This upright closes the right side of a damp-room wall cabinet, between a bottom and top 422 mm apart, 127 mm from front edge to wall. From the front edge, lower end and inner face, 4x40 screws through a 12 mm bottom and, above, cam bolts (7 mm shanks, 15x12 mm cams 24 mm below the top) enter its ends at 26 and 90 mm, with 6x30 dowels at 58 mm standing up to 9 mm out, all 7.5 mm outward; 5x8 mm shelf pegs enter at 32 and 96 mm, at heights 179, 211 and 243; 1.5 mm hinge leaves take 3x12 screws at 9 mm, at heights 70, 86, 310 and 326. A 3 mm back starts at 123 mm and reaches 10.25 mm outward, with 3x12 screws 5.5 mm outward at heights 31, 151, 271 and 391; the proof load is 150 N down; 20,000 a year.

Nearly everything in the cabinet fastens to this board, so its thickness follows from the holes. At 15 mm the bolts and dowels run down the middle of the ends, and a 12 mm cam pocket leaves 3 mm of skin outside. The bolt holes are 8 mm, which leaves 3.5 mm of board each side.

It is moisture-resistant MDF: sawn, rebated, drilled in the face and bored in the ends, then painted. Two cams share the 150 N, about 75 N each if they load evenly.

The rear rebate is 11 mm wide and 4 mm deep. It takes the 3 mm back with 0.75 mm of side play and 1 mm for screw heads, and the 4 mm lip left outside hides the back's edge. Peg holes are 9 mm deep for 8 mm pegs, so the pegs seat fully. The hinge pilots are 2 mm across and 11 mm deep, in the face, where MDF holds a screw better than in its edge.

CAD program (CadQuery, mm):

```python
"""Right side. The inner face lies at x = 0, the front edge at y = 0 and mid-height at z = 0, 211 mm above the lower end.
MID_Z and HINGE_Z count from the underside of the 12 mm bottom."""

import cadquery as cq

BODY_D = 127
SIDE_H = 422
BOARD_T, SIDE_T = 12, 15
MID_Z = BOARD_T + SIDE_H / 2
SMALL_L = 12
SMALL_PILOT = 2
LARGE_L = 40
LARGE_PILOT = 2.8
PILOT_SPARE = 0.5  # a pilot hole is so much deeper than its screw
PITCH = 32
DOWEL_Y = 58  # puts the rear cam at 90, so that a screwdriver on it clears the cabinet's hanging rail, whose front face lies at y = 105
FIXING_Y = (DOWEL_Y - PITCH, DOWEL_Y + PITCH)
DOWEL_D = 6
DOWEL_IN_END = 22
CAM_D, CAM_DEPTH, CAM_DROP = 15, 12, 24  # pocket for a 15 mm cam lock at a drilling distance of 24
BOLT_HOLE = 8
BACK_T = 3
REBATE_W, REBATE_D = 11, 4
SIDE_ROW_N, SIDE_ROW_PITCH = 4, 120  # back screws into a side
BACK_Y = BODY_D - REBATE_D
SIDE_ROW_Z = [(k - (SIDE_ROW_N - 1) / 2) * SIDE_ROW_PITCH for k in range(SIDE_ROW_N)]
PEG_D = 5
PEG_HOLE_DEPTH = 9
PEG_Y, PEG_Z = (PITCH, 3 * PITCH), (-PITCH, 0, PITCH)
HINGE_Z = (90, 330)
LEAF_T, PIN_D = 1.5, 2
FLAT_HOLE = 11.5
LEAF_HOLE_Z = (-8, 8)
KNUCKLE_R = PIN_D / 2 + LEAF_T
SIDE_HOLE_Y = FLAT_HOLE - KNUCKLE_R
HINGE_HOLE_Z = [z - MID_Z + dz for z in HINGE_Z for dz in LEAF_HOLE_Z]
HINGE_PILOT_DEPTH = SMALL_L - LEAF_T + PILOT_SPARE
BOTTOM_PILOT_DEPTH = LARGE_L - BOARD_T + PILOT_SPARE
BACK_PILOT_DEPTH = SMALL_L - BACK_T + PILOT_SPARE

middle, end = SIDE_T / 2, SIDE_H / 2

# Workplanes that face out of the board
inner = cq.Workplane("ZY")
top = cq.Workplane("XY", origin=(middle, 0, end))
bottom = cq.Workplane("YX", origin=(middle, 0, -end))
rebate = cq.Workplane("ZX", origin=(REBATE_W / 2, BACK_Y, 0))

side = (
    cq.Workplane("XY", origin=(0, 0, -end))
    .polyline(
        [
            (0, 0),
            (SIDE_T, 0),
            (SIDE_T, BODY_D),
            (REBATE_W, BODY_D),
            (REBATE_W, BACK_Y),
            (0, BACK_Y),
        ]
    )
    .close()
    .extrude(SIDE_H)
)
side = (
    side.copyWorkplane(inner)
    .pushPoints([(end - CAM_DROP, y) for y in FIXING_Y])
    .hole(CAM_D, CAM_DEPTH)
    .pushPoints([(z, y) for y in PEG_Y for z in PEG_Z])
    .hole(PEG_D, PEG_HOLE_DEPTH)
    .pushPoints([(z, SIDE_HOLE_Y) for z in HINGE_HOLE_Z])
    .hole(SMALL_PILOT, HINGE_PILOT_DEPTH)
)
side = (
    side.copyWorkplane(top)
    .pushPoints([(0, y) for y in FIXING_Y])
    .hole(BOLT_HOLE, CAM_DROP)
    .pushPoints([(0, DOWEL_Y)])
    .hole(DOWEL_D, DOWEL_IN_END)
)
side = (
    side.copyWorkplane(bottom)
    .pushPoints([(y, 0) for y in FIXING_Y])
    .hole(LARGE_PILOT, BOTTOM_PILOT_DEPTH)
    .pushPoints([(DOWEL_Y, 0)])
    .hole(DOWEL_D, DOWEL_IN_END)
)
side = (
    side.copyWorkplane(rebate)
    .pushPoints([(z, 0) for z in SIDE_ROW_Z])
    .hole(SMALL_PILOT, BACK_PILOT_DEPTH)
)

result = side
```
